A clockwork figure nods on a single screw in its neck. The bush to be designed turns on that screw and carries the lever that holds the head.

- Screw: hardened steel, with a shoulder 4.0 mm across and 10 mm long between the movement's plate and a 7 mm head. The last 1 mm under the head is undercut to 3.76 mm.
- Lever: steel, 1.52 mm thick, with a 6 mm bore. Its face away from the plate must stand 4.6 mm from the plate.
- Motion: 15° of swing, about 14 nods a minute.
- Load: up to 7 N sideways, along the screw, 87 mm above it.
- The top of the cap is some 125 mm above the screw and must not wobble visibly, say 0.5 mm at most.

60 a year, oiled at service only.

Wobble sets the length. So the bush fills the screw's whole shoulder, less 0.15 mm of end play, and past the undercut at least 8.85 mm of the bore bears on the screw.

Wobble sets the fit too. A 4.03 mm bore with 0.25 mm of end play would bear on 8.75 mm and let the cap's top move 2 × 0.03 / 8.75 × 125 + 0.25 = 1.1 mm from side to side, which misses the 0.5 mm by 0.6 mm. So I ream each bore to 0.01 mm over its own screw, which is 4.01 mm on a full 4.00 mm shoulder, and keep the two together. The cap's top then moves 2 × 0.01 / 8.85 × 125 + 0.15 = 0.43 mm in all.

The same length carries the knock. 7 × 87 = 610 N mm becomes a couple of roughly 70 N at the ends of those 8.85 mm, which is light for brass on steel.

I turn it from C360 brass, which runs well on hardened steel with little oil. The spigot is 5.85 mm across, with room for solder in the lever's 6 mm bore, and 4.5 mm long. The lever sits against the 7.5 mm shoulder, and the rest of the spigot reaches back toward the plate. With 0.1 mm of float there, the lever's face comes to 4.6 mm.

CAD program (OpenSCAD, mm):

```openscad
// Neck bush. z = 0 is the shoulder that the lever sits against, 4.6 mm from the plate; +z points away from the plate.

$fn = 96;

SOLDER_GAP = 0.15;
FLOAT = 0.1;
SPIGOT_L = 4.5;
BUSH_D = 7.5;
BUSH_SPIGOT = 6;
BUSH_BORE = 4;
BUSH_PLAY = 0.01;  // each bore is reamed to its own screw

shoulder = 10;
eps = 0.01;

// A bored bush with its shoulder at z = 0: a spigot below, a body above, and a chamfer at each end.
module bush(spigot_l, spigot_d, body_l, body_d, bore, lead = 0.3) {
    difference() {
        rotate_extrude()
            polygon([
                [0, -spigot_l],
                [spigot_d / 2 - lead, -spigot_l],
                [spigot_d / 2, -spigot_l + lead],
                [spigot_d / 2, 0],
                [body_d / 2, 0],
                [body_d / 2, body_l - lead],
                [body_d / 2 - lead, body_l],
                [0, body_l]
            ]);
        translate([0, 0, -spigot_l - eps])
            cylinder(d = bore, h = spigot_l + body_l + 2 * eps);
    }
}

bush(SPIGOT_L, BUSH_SPIGOT - SOLDER_GAP,
     shoulder - SPIGOT_L - FLOAT - 0.05, BUSH_D,
     BUSH_BORE + BUSH_PLAY);
```
